Design the retainer that keeps a toy car's wheel on its axle. A child pushes it on by hand, with no tool and no glue.

The axle end is a cross of two 3 mm strips, each 11 mm wide. One strip has a barb on each edge, standing out 0.3 mm, with a sloped lead-in. A 4 mm gap parts this strip's end into two prongs, so each barb can spring inward by 0.5 mm before its prong meets the other strip. The barbs' catching faces are 3.5 mm outside the wheel's outer face, and your part sits in that gap. It turns with the axle.

The worst pull is the whole car hanging from one wheel, 8.6 N along the axle. The wheel leaves a round space 43 mm across for it. We need 8,000 a year.

The retainer and the prongs must together give way by 0.3 mm at each barb and then close again, so I make the retainer a split spring washer. It is laser-cut from 3 mm plywood, which leaves 0.5 mm of the 3.5 mm gap as play.

The disc is 18 mm across, with a cross-shaped hole 11 mm long in each direction. One arm of the cross is slit through to the rim. From the other three, 0.8 mm slits run out to a 7.7 mm radius and leave 1.3 mm webs, where the washer can flex. The split must go over a barb. The face grain runs along the split, and so along the two side webs that then bend most; a quarter turn round, the web opposite the split would bend most, across the grain, and could break.

Behind each barb 2.1 mm of wood remains beside the slit. The hanging car therefore presses with 8.6/(2 × 2.1 × 0.3) = 6.8 N/mm², which plywood can bear.

The model, in FreeCAD:

```python
"""Hub washer. Split at one arm of its cross, so that it springs over the barbs."""

import FreeCAD as App
import Part
from FreeCAD import Vector

PLY = 3                     # sanded sheets, sorted to 0.1 either way; each batch is measured, and its slots are set on a test comb
GRIP = 0.1                  # a slot is so much smaller than its tab
CROSS = 11
WASHER_D, WASHER_SLIT, WASHER_RELIEF_R = 18, 0.8, 7.7


def box(us, vs):
    (u0, u1), (v0, v1) = sorted(us), sorted(vs)
    return Part.makeBox(u1 - u0, v1 - v0, PLY, Vector(u0, v0, 0))


def cross_hole(length, width):
    u, v = length / 2, width / 2
    return [box((-u, u), (-v, v)), box((-v, v), (-u, u))]


part = Part.makeCylinder(WASHER_D / 2, PLY)
part.rotate(Vector(0, 0, 0), Vector(0, 0, 1), 90)      # the seam falls in the slit

openings = cross_hole(CROSS, PLY - GRIP)
openings += cross_hole(2 * WASHER_RELIEF_R, WASHER_SLIT)
openings.append(box((-WASHER_SLIT / 2, WASHER_SLIT / 2), (0, WASHER_D)))
for opening in openings:
    part = part.cut(opening)

result = part.removeSplitter()
Part.show(result)
```
